- Front wall of a benchtop instrument cabinet, 312 wide and 295.5 high (mm). It carries a 3 U rack and is in full view.
- Datum: centre line, lower edge and outer face.
- Tray: underside at height 1.5, front edge 4 behind the outer face. M5 threads at x = ±60 and M5 foot studs at ±138, all 14 behind the face.
- Lid: M5 screws from above at x = ±137, 9 behind the face.
- Side covers: M5 screws from the sides at heights 14 and 266, 9 behind the face.
- Rack, centred at height 212: two strips 228 × 20 × 4 lie on the outer face, 67.5 above and below centre. Their screw rows are 122.5 apart. M4 studs on 210 × 142 hold strips and bezel.
- Protective earth: an M4 weld stud on the inner face at height 45, 110 to the right of centre as seen from the front. Its lead pushes onto a tab held there by a toothed washer and nut.
- Plug-in units and their cables pass through over a width of 213.4.
- Lifting: 250 N upward, 27 in front of the face.
- Yearly need: 300.

This wall has to hold the rack, take screws on all four edges and pass on the pull of a person lifting the front. It is lasered from 1.5 mm DC01, bent four times and powder coated, since it shows. The earth stud is welded on before coating, and its thread and foot are masked: paint there would leave the wall without earth.

All four edges fold back 24 mm. The top and side folds have holes for pressed-in M5 nuts, so lid and covers come off from outside. The bottom fold lies under the tray: when the front is lifted it pushes the tray up directly, and the screws only keep it in place.

The window is 216 × 128 mm. Its width lets the full rack through. Its height leaves both screw rows open behind, yet keeps 4.75 mm of sheet to the stud holes.

The lifting force acts 27 mm in front, so with a stiff bezel the upper and lower studs share a couple of 250 × 27/142 = 48 N. How far the sheet gives there is to be lift-tested.

CAD program (build123d, mm):

```python
"""Front panel: outer face on z = 0, folds toward +z, y up from mid-height, which is 147.75 above the lower edge.

BOTTOM, TOP, SIDE_SCREW_Z and RACK_Z are heights above the bench, 15 more than above the lower edge.
"""

from build123d import *

WIDTH = 312
BOTTOM = 15
TOP = 310.5
SHEET = 1.5
BEND_R = 1.5
FOLD = 24
SCREW_IN, LID_SCREW_X, SIDE_SCREW_Z = 9, 137, (29, 281)
FOOT_X = 138
FOOT_IN = 14
TRAY_SCREW_X = 60
RACK_Z = 227
STUD_PITCH = (210, 142)
WINDOW = (216, 128)
CLEAR, CLINCH = {2.5: 2.9, 3: 3.4, 4: 4.5, 5: 5.5, 6: 6.6}, {3: (4.2, 6.3, 1.5), 4: (5.4, 7.9, 2), 5: (6.4, 8.7, 2)}


def grid(pitch, at=(0, 0), z=0):
    return [Pos(at[0] + i * pitch[0] / 2, at[1] + j * pitch[1] / 2, z) for i in (-1, 1) for j in (-1, 1)]


def holes(places, d, depth=None):
    with Locations(*places):
        Hole(d / 2, depth)


def folded(points, t, r=BEND_R):
    """Section of a bent sheet that lies to the left of its outer line."""
    with BuildSketch() as sketch:
        with BuildLine():
            FilletPolyline(*points, radius=r + t)
            offset(amount=t, side=Side.LEFT)
        make_face()
    return sketch.face()


def channel(width, fold, t, r=BEND_R):
    return folded([(-width / 2, fold), (-width / 2, 0), (width / 2, 0), (width / 2, fold)], t, r)


def pan(width, height, t):
    """A panel on z = 0 with all four edges folded up."""
    with BuildPart() as part:
        extrude(Plane.XZ * channel(width, FOLD, t, t), height / 2 - 2 * t, both=True)
        extrude(Plane.YZ * channel(height, FOLD, t, t), width / 2 - 2 * t, both=True)
    return part.part


MIDDLE, HALF_H = (TOP + BOTTOM) / 2, (TOP - BOTTOM) / 2
LID_SCREWS = [Pos(s * LID_SCREW_X, HALF_H, SCREW_IN) * Rot(X=-90) for s in (-1, 1)]
SIDE_SCREWS = [Pos(s * WIDTH / 2, z - MIDDLE, SCREW_IN) * Rot(Y=s * 90) for s in (-1, 1) for z in SIDE_SCREW_Z]
FEET = [Pos(s * FOOT_X, -HALF_H, FOOT_IN) * Rot(X=90) for s in (-1, 1)]
TRAY_SCREWS = [Pos(s * TRAY_SCREW_X, -HALF_H, FOOT_IN) * Rot(X=90) for s in (-1, 1)]


def end_panel():
    with BuildPart() as part:
        add(pan(WIDTH, TOP - BOTTOM, SHEET))
        holes(LID_SCREWS + SIDE_SCREWS, CLINCH[5][0], 2 * SHEET)
        holes(FEET + TRAY_SCREWS, CLEAR[5], 2 * SHEET)
    return part.part


with BuildPart() as part:
    add(end_panel())
    with Locations((0, RACK_Z - MIDDLE)):
        Box(*WINDOW, 4 * SHEET, mode=Mode.SUBTRACT)
    holes(grid(STUD_PITCH, (0, RACK_Z - MIDDLE)), CLEAR[4])

result = part.part
```
